- The load-bearing nose of a helicopter blade. Bonded skins and a foam core complete the section behind it.
- Datum: the lag hinge, 175 mm from the rotor's axis. The tip radius is 3.5 m, at 489 rpm.
- Section: symmetrical, 200 mm chord, 12 % thick.
- Skins: 0.5 mm, flush with the section, from 10 mm behind the quarter chord. The core starts 26 mm behind it. Together they weigh 1.4 kg a blade.
- Root: a fork with a 34 mm slot that starts at 280 mm. Two bolts with 15 mm shanks stand on the pitch axis, at 320 and 362 mm. Doublers fill the slot above and below.
- The finished blade must balance ahead of its quarter chord, against flutter.
- Six a year, without lay-up work.

Centrifugal pull rules this part. The spar weighs 9.5 kg; with skins and core the root holds 10.9 kg × 1.98 m × 51.2² = 57 kN. A solid nose to 6 mm behind the quarter chord, with two lips behind it, gives about 1,160 mm². Less a 15 mm hole, 830 mm² remain, at 69 N/mm².

The same solid nose brings the balance about 4 mm ahead of the quarter chord, with no added weights. The lips, 2 mm thick, reach back 20 mm and carry the skins in shallow rebates.

The bolt holes lie 16 mm ahead of the quarter chord, on the spar's centroid. The finished blade balances 12 mm behind them, but swings on its lag hinge until the pull runs from the hinge through its balance, 1.81 m out. At the outer bolt that line passes 2.4 mm behind the hole, so 57 kN bend the spar with about 140 N m. That adds 3 N/mm² beside the hole and 17 at the lips' ends, which 6061-T6 bears easily. The first hole stands 30 mm from the spar's end, two diameters.

A constant section can be extruded in 6061-T6 and sawn to 3,032 mm. The price is an extrusion die and a blade without twist.

The part in CadQuery (millimetres):

```python
"""Main blade. x runs out from the lag hinge; y points forward from the quarter chord, which lies 16 behind the hinge."""

import math
import cadquery as cq

SEAM = 0.1
BLADE_BOLTS = (320, 362)
CHORD, BLADE_RATIO, BLADE_X, BLADE_LENGTH = 200, 0.12, 290, 3032
SPAR_MIDDLE, ROOT_HOLE = 16, 15  # the bolts and the pitch axis lie this far ahead of the quarter chord, on the spar's centroid
BLADE_SKIN, BLADE_ARC, SPAR_BACK, SPAR_LIP = 0.5, [(-10, 12.18), (-45, 11.16), (-150, 0.55)], -6, (-26, 2)  # about the quarter chord; the lip's end and thickness
SIDES = (1, -1)


def root_plane():
    return cq.Workplane("YZ", origin=(BLADE_X, 0, 0))


def foil(chord, ratio, count=24):
    """The upper side of a NACA four-digit section as (along, up), from nose to tail."""

    def at(t):
        s = 1 - math.cos(t * math.pi / 2)
        root = math.sqrt(2) * math.sin(t * math.pi / 4)
        up = 5 * ratio * (0.2969 * root - 0.126 * s - 0.3516 * s**2 + 0.2843 * s**3 - 0.1036 * s**4)
        return s * chord, up * chord

    return [at(k / count) for k in range(count + 1)]


def blade_outline(chord, ratio):
    """A section in (x, y) about its quarter chord, nose toward +x, with a tail 1.2 thick."""
    side = [(chord / 4 - along, up + 0.6 * along / chord) for along, up in foil(chord, ratio, 16)]
    return side[::-1] + [(x, -y) for x, y in side[1:]]


def under_skins(depth):
    """All that lies deeper than this under the outside of both skins."""
    arc = cq.Edge.makeThreePointArc(*(cq.Vector(*p) for p in BLADE_ARC))
    center, radius = arc.arcCenter(), arc.radius()
    upper, lower = (
        root_plane().center(center.x, s * center.y).circle(radius - depth).extrude(BLADE_LENGTH)
        for s in SIDES
    )
    return upper.intersect(lower)


def behind(x):
    return root_plane().center((x - CHORD) / 2, 0).rect(x + CHORD, 40).extrude(BLADE_LENGTH)


# The solid nose bears the pull, and balances the blade ahead of its quarter chord against flutter; the skins lap on its two lips.
rebates = behind(BLADE_ARC[0][0] + SEAM).cut(under_skins(BLADE_SKIN + SEAM))
hollow = behind(SPAR_BACK).intersect(under_skins(BLADE_SKIN + SEAM + SPAR_LIP[1]))
bolt_holes = (
    cq.Workplane("XY")
    .pushPoints([(x, SPAR_MIDDLE) for x in BLADE_BOLTS])
    .circle(ROOT_HOLE / 2)
    .extrude(20, both=True)
)

result = (
    root_plane()
    .spline(blade_outline(CHORD, BLADE_RATIO))
    .close()
    .extrude(BLADE_LENGTH)
    .cut(behind(SPAR_LIP[0]))
    .cut(rebates)
    .cut(hollow)
    .cut(bolt_holes)
)
```
